This piece forms the rear wall, floor and nose of a farm carrier's closed body, which must keep out mud and rain; 20 are needed a year. Measured from the rear wall's outer face and the underside, the body is 1,130 mm long, its top sheet lies 259 mm up, two side sheets stand 586 mm apart inside, and three 40 mm cross tubes, which take the 21 kg battery to the sides, are welded in at 181, 545 and 909 mm. The battery, 230 mm wide with 300 mm ears and lying 45 to 190 mm up, leaves through the rear wall, under a cover screwed at ±72 and ±216 mm across and ±90 mm about a centre 114 mm up, while the nose holds, 131 mm up, an isolator and a charge socket (44 mm bodies, screws at ±31 mm) at ±145 mm and four vents (76 mm bore, screws on a 71.5 mm square) at ±50 and ±240 mm.

Water gets in at seams, so rear wall, floor and nose are one sheet, and only the edges at the sides and top are welded. Twenty a year suits laser cutting and a press brake. The sheet is 2 mm S235, which welds easily; the cross tubes carry the battery, so the floor needs no more.

There are four folds with a 2 mm inside radius: one of 90 degrees at the rear and three of 45 degrees at the nose. The nose's lower slope, 50 mm long and high, rides up on clods where a square corner would dig in.

The rear opening is 400 x 156 mm, from 36 to 192 mm up. That leaves 9 mm under the battery and 2 mm over it, and 50 mm beside each ear. Eight 7.1 mm holes round it take pressed-in standoffs for the cover. In the nose, 6.4 mm holes take clinch nuts for isolator and socket. The two middle vent bores leave 24 mm of metal between them.

CAD program (CadQuery, mm):

```python
"""Hull belly. x runs across from the middle, y forward, z up; the rear wall's outer face is at y = -45, the underside at z = 124."""

from math import radians, sin, tan
import cadquery as cq

HULL_HALF, HULL_T, HULL_REAR, HULL_NOSE, HULL_BOTTOM, HULL_TOP, HULL_CHAMFER = 295, 2, -45, 1085, 124, 385, 50
HULL_IN, HULL_EAVES = HULL_HALF - HULL_T, HULL_TOP - HULL_T
HULL_PROFILE = [(HULL_REAR, HULL_EAVES), (HULL_REAR, HULL_BOTTOM), (HULL_NOSE - HULL_CHAMFER, HULL_BOTTOM), (HULL_NOSE, HULL_BOTTOM + HULL_CHAMFER),
                (HULL_NOSE, HULL_EAVES - HULL_CHAMFER), (HULL_NOSE - HULL_CHAMFER, HULL_EAVES)]  # nose
HATCH_Z = 238
HATCH_OPENING = (400, 156)
HATCH_SCREWS = [(x, z) for x in (-216, -72, 72, 216) for z in (-90, 90)]
NOSE_PARTS, NOSE_Z, NOSE_HOLE, NOSE_SCREW = {"Isolator": -145, "Charge socket": 145}, 255, 45, 31
NOSE_FAN_XS, NOSE_OUTLET_XS = (-50, 50), (-240, 240)
FAN_PITCH = 71.5
FAN_HOLE = 76
CLINCH_HOLE = {3: 4.2, 4: 5.4, 5: 6.4, 6: 8.7}
STANDOFF_HOLE = {3: 4.2, 5: 7.1}


def corner_points(width, height):
    return [(x * width / 2, y * height / 2) for x in (-1, 1) for y in (-1, 1)]


NOSE_SCREWS = [(x + way * NOSE_SCREW, NOSE_Z) for x in NOSE_PARTS.values() for way in (-1, 1)]
FAN_SCREWS = corner_points(FAN_PITCH, FAN_PITCH)
FAN_CENTRES = [(x, NOSE_Z) for x in NOSE_FAN_XS + NOSE_OUTLET_XS]

# Inner face of the folded sheet, with its free ends cut square
miter = HULL_T * tan(radians(22.5))
square = HULL_T * sin(radians(45))
inner_profile = [
    (HULL_REAR + HULL_T, HULL_EAVES),
    (HULL_REAR + HULL_T, HULL_BOTTOM + HULL_T),
    (HULL_NOSE - HULL_CHAMFER - miter, HULL_BOTTOM + HULL_T),
    (HULL_NOSE - HULL_T, HULL_BOTTOM + HULL_CHAMFER + miter),
    (HULL_NOSE - HULL_T, HULL_EAVES - HULL_CHAMFER - miter),
    (HULL_NOSE - HULL_CHAMFER - square, HULL_EAVES - square),
]

piece = (
    cq.Workplane("YZ")
    .polyline(HULL_PROFILE + inner_profile[::-1])
    .close()
    .extrude(HULL_IN, both=True)
)

# Bends: inside radius HULL_T, outside radius one thickness more
for profile, radius in ((HULL_PROFILE, 2 * HULL_T), (inner_profile, HULL_T)):
    for y, z in profile[1:-1]:
        piece = piece.edges(cq.selectors.NearestToPointSelector((0, y, z))).fillet(radius)

# Hatch in the rear wall
rear = cq.Workplane("XZ", origin=(0, HULL_REAR, HATCH_Z))
hatch = rear.rect(*HATCH_OPENING).extrude(-HULL_T).edges("|Y").fillet(8)
hatch_screws = rear.pushPoints(HATCH_SCREWS).circle(STANDOFF_HOLE[5] / 2).extrude(-HULL_T)
piece = piece.cut(hatch).cut(hatch_screws)

# Isolator, charge socket, fans and outlets in the nose
piece = (
    piece.copyWorkplane(cq.Workplane("XZ", origin=(0, HULL_NOSE, 0)))
    .pushPoints([(x, NOSE_Z) for x in NOSE_PARTS.values()])
    .circle(NOSE_HOLE / 2)
    .cutBlind(HULL_T)
    .pushPoints(NOSE_SCREWS)
    .circle(CLINCH_HOLE[5] / 2)
    .cutBlind(HULL_T)
    .pushPoints(FAN_CENTRES)
    .circle(FAN_HOLE / 2)
    .cutBlind(HULL_T)
    .pushPoints([(x + dx, z + dz) for x, z in FAN_CENTRES for dx, dz in FAN_SCREWS])
    .circle(4 / 2)
    .cutBlind(HULL_T)
)

result = piece
```
